On top of a driverless truck's mast, a depth camera watches the floor ahead, and this part holds it. The camera is 90 × 25 × 25 mm, weighs under 100 g, and has two M3 threads 45 mm apart in its back. It must look forward and 35° down, with the middle of its back about 12 mm ahead of the sensor housing's front face and 33 mm above the housing's two M4 threads, which are 72 mm apart. Its cable leaves the back 35 mm to the right of centre. A lidar scans from 58 mm above the threads, and nothing may rise into its view. The aim must survive years of floor joints indoors. One per truck, 300 a year.

The camera weighs almost nothing, so what matters is that its angle is set by the part and cannot slip. One fold in a 2 mm S235 sheet fixes the 35° without any adjustment. The blank is laser-cut, with all four holes.

The lower tab lies flat on the housing. It is 90 mm wide and 16 mm high, with 4.5 mm holes 72 mm apart for the M4 screws. Above it the sheet narrows to 58 mm and leans forward from a fold 19 mm above the screws. This flap is 28 mm long and has two 3.4 mm holes for the camera, 17 mm from the fold.

At 58 mm wide, the flap ends 29 mm from the centre, so it does not cover the cable's outlet at 35 mm. Its top is about 43 mm above the threads, 15 mm below the lidar's view. Powder coating finishes it.

CAD program (build123d, mm):

```python
"""Camera bracket, drawn where it stands on the truck: the origin is on the floor under the mast's axis, z is up and -y is forward.

The housing's front face is y = -56, and its M4 threads are at z = 1860."""

import math
from build123d import *

def cos(angle):
    return math.cos(math.radians(angle))


def sin(angle):
    return math.sin(math.radians(angle))


def polar(radius, angle, centre=(0, 0)):
    return centre[0] + radius * cos(angle), centre[1] + radius * sin(angle)


def pair(*points):
    """Each point and its mirror image across the middle."""
    return [(side * p[0], *p[1:]) for p in points for side in SIDES]


SIDES = (-1, 1)
RIGHT = (1, 0, 0)
BACK = (0, 1, 0)
UP = (0, 0, 1)
CLEAR = {3: 3.4, 4: 4.5, 5: 5.5, 6: 6.6, 8: 9, 10: 11}
HEAD_BOX_Y = (-56, 44)
CAMERA_KNEE = 1879
CAMERA_TILT = 35
CAMERA_SEAT = 17
CAMERA_BOLT = 22.5
CAMERA_SCREW = (36, 1860)
ADD = Mode.ADD
CUT = Mode.SUBTRACT
WAYS = {"x": RIGHT, "y": BACK, "z": UP}


def at(point, way=UP, across=None):
    """A place whose z axis points along way."""
    return Plane(point, x_dir=across, z_dir=way).location


def heading(a, b):
    return math.degrees(math.atan2(b[1] - a[1], b[0] - a[0]))


def outline(*points):
    """A polygon through (u, v), or (u, v, radius) where the corner is rounded."""
    with BuildSketch() as sketch:
        Polygon(*[p[:2] for p in points], align=None)
        for p in points:
            if len(p) > 2 and p[2]:
                fillet(sketch.vertices().sort_by_distance((*p[:2], 0))[0], p[2])
    return sketch.sketch


def rect(us, vs, radius=0):
    """A rectangle between two pairs of limits; a single number is a half width."""
    (u0, u1), (v0, v1) = [limits if isinstance(limits, tuple) else (-limits, limits) for limits in (us, vs)]
    return outline((u0, v0, radius), (u1, v0, radius), (u1, v1, radius), (u0, v1, radius))


def about(middle, half):
    return middle - half, middle + half


def discs(diameter, *centres):
    with BuildSketch() as sketch:
        with Locations(*(centres or [(0, 0)])):
            Circle(diameter / 2)
    return sketch.sketch


def strip(thickness, *points):
    """The section of a bent sheet: one face runs through (u, v, bend radius of that face), and the metal lies to its left."""
    ways = [heading(a, b) for a, b in zip(points, points[1:])]
    other = []
    for p, before, after in zip(points, ways[:1] + ways, ways + ways[-1:]):
        turn = (after - before + 180) % 360 - 180
        radius = p[2] - math.copysign(thickness, turn) if len(p) > 2 else 0
        other.append((*polar(thickness / cos(turn / 2), before + turn / 2 + 90, p), radius))
    return outline(*points, *reversed(other))


def plane(axis, offset):
    """Sketches across x are drawn in (y, z), across y in (x, z), across z in (x, y)."""
    return {"x": Plane.YZ.offset(offset), "y": Plane.XZ.offset(-offset), "z": Plane.XY.offset(offset)}[axis]


def prism(axis, sketch, start, end, mode=ADD):
    """Extrudes a sketch along an axis of the part that is being built."""
    extrude(plane(axis, min(start, end)) * sketch, abs(end - start), dir=WAYS[axis], mode=mode)


def camera_seat():
    """The middle of the camera's back; z is the way it looks."""
    return at((0, *polar(CAMERA_SEAT, 90 + CAMERA_TILT, (HEAD_BOX_Y[0] - 2, CAMERA_KNEE))), (0, -cos(CAMERA_TILT), -sin(CAMERA_TILT)), RIGHT)


knee = (HEAD_BOX_Y[0] - 2, CAMERA_KNEE)
with BuildPart() as part:
    prism("x", strip(2, polar(28, 90 + CAMERA_TILT, knee), (*knee, 2), (knee[0], CAMERA_SCREW[1])), -29, 29)
    prism("y", rect(45, about(CAMERA_SCREW[1], 8), 4), knee[0], HEAD_BOX_Y[0])
    prism("y", discs(CLEAR[4], *pair(CAMERA_SCREW)), knee[0], HEAD_BOX_Y[0], CUT)
    extrude(camera_seat() * discs(CLEAR[3], *pair((CAMERA_BOLT, 0))), -2, mode=CUT)

result = part.part
```
